When a quadcopter lands tail first, the corners of its deck and the T antenna behind it take the blow. A soft part under the tail should take it instead.

Datum: x aft from the aircraft's centre, y sideways, z up from the deck's underside, in mm.

- The deck is 3 thick. Its tail corners run from (72, 19.6) to (80.5, 15.5), and it ends at x = 80.5.
- Two M3 screws come up through this part and the deck at (76.5, ±12.5). They also hold posts above, so they must stay tight.
- Screw heads under the deck at (63.25, ±15.25), 5.7 across, need room.
- The T antenna lies across the tail and is held by thin cable ties.
- Propellers sweep to within 27 of the centreline.
- Flying mass 0.75 kg; gravel and wet grass.
- 1,500 a year.

TPU takes blows and springs back, and moulding gives the stepped shape in one piece.

A 3 mm bar lies under the deck's tail. At each side a prong runs aft to x = 92, 11.5 mm behind the deck, so the prongs meet the ground before the deck does. They also rise 2.6 mm beside the deck's cut-off corners to shield its edge. At 20.4 mm from the centreline they stay clear of the propellers.

A screw tightened on TPU would work loose. The two holes are therefore 4.5 mm, for flanged metal sleeves 2.8 mm long that take the screw's force and squeeze the 3 mm of TPU by only 0.2 mm.

The front edge stops at x = 66.7 beside the neighbouring screw heads, 0.6 mm clear of them. A 2.4 mm hole across each prong takes the antenna's ties. Recesses from below leave a 1.2 mm floor, which saves weight. The prongs stay solid, 4.8 mm wide and 5.6 mm high, so they cool last, set the moulding time and may show sink marks. The outer walls have 1° of draft.

The part in build123d (millimetres):

```python
"""Tail bumper."""

from build123d import *

TAIL_POST = (76.5, 12.5)
DRAFT = 1
SKID_T, SKID_FLOOR = 3, 1.2
SKID_EDGE = [(75.5, 7.5, 2), (64, 4.5, 1), (64, 9, 2), (66.7, 13.5, 2), (66.7, 20.4, 2), (92, 20.4, 1.5), (92, 15.6, 1.5), (83.5, 15.6, 2)]  # clears the screw heads under the deck
SKID_RECESSES = [[(66, 7), (71.5, 8.5), (71.5, 18.6), (68.3, 18.6), (68.3, 12.5)], [(77.3, 1), (81.7, 1), (81.7, 7.5), (77.3, 7.5)]]
PRONG = [(73, 20.4, 0), (92, 20.4, 1.5), (92, 15.6, 1.5), (81, 15.6, 0.4), (73, 19.5, 0.3)]
PRONG_H, PRONG_BEVEL = 2.6, 1.2
PRONG_HOLE = (87, -0.2, 2.4)  # x, z, diameter: for the ties of a T antenna
SLEEVE = (4.5, 2.8)  # diameter, length: the tail screws tighten on these, and the TPU is squeezed only 0.2


def outline(corners, radius=0):
    """A face through the corners, each rounded with its own radius or else the one given."""
    if sum(a[0] * b[1] - b[0] * a[1] for a, b in zip(corners, corners[1:] + corners[:1])) < 0:
        corners = corners[::-1]
    with BuildSketch() as sketch:
        Polygon(*[c[:2] for c in corners], align=None)
        for x, y, *own in corners:
            if r := own[0] if own else radius:
                fillet(sketch.vertices().sort_by_distance((x, y, 0))[0], r)
    return sketch.sketch


def drafted(sketch, height, angle=DRAFT):
    """The sketch raised from z = 0 (or sunk, if height is negative), with walls that lean in (or out, if angle is negative)."""
    with BuildPart() as body:
        extrude(sketch, height)
        walls = body.faces().sort_by(Axis.Z)[1:-1]
        draft(walls, Plane.XY, angle if height > 0 else -angle)
    return body.part


def flipped(corners):
    return [(x, -y, *rest) for x, y, *rest in corners]


def whole(half):
    return half + [c for c in flipped(half)[::-1] if c[1]]


def pairs(*places):
    return [(x, side * y) for x, y in places for side in (-1, 1)]


def across(corners, y0, y1):
    """An outline in x and z, drawn out from y0 to y1."""
    return Solid.extrude(Plane.XZ.offset(-y0) * outline(corners).face(), (0, y1 - y0, 0))


x, z, d = PRONG_HOLE
end, half = PRONG[1][:2]
with BuildPart() as skid:
    add(drafted(outline(whole(SKID_EDGE)), -SKID_T))
    for prong in (PRONG, flipped(PRONG)):
        add(drafted(outline(prong), PRONG_H))
    for level, way in ((PRONG_H, -1), (-SKID_T, 1)):
        add(across([(end - PRONG_BEVEL, level), (end, level), (end, level + way * PRONG_BEVEL)], -half, half), mode=Mode.SUBTRACT)
    with BuildSketch(Plane.XY.offset(-SKID_T)):
        for recess in SKID_RECESSES:
            add(outline(recess, 1))
            add(outline(flipped(recess), 1))
    extrude(amount=SKID_T - SKID_FLOOR, mode=Mode.SUBTRACT)
    with Locations(*pairs(TAIL_POST)):
        Hole(SLEEVE[0] / 2, SKID_T)
    with Locations(Plane((x, 0, z), z_dir=(0, 1, 0))):
        Hole(d / 2)

result = skid.part
```
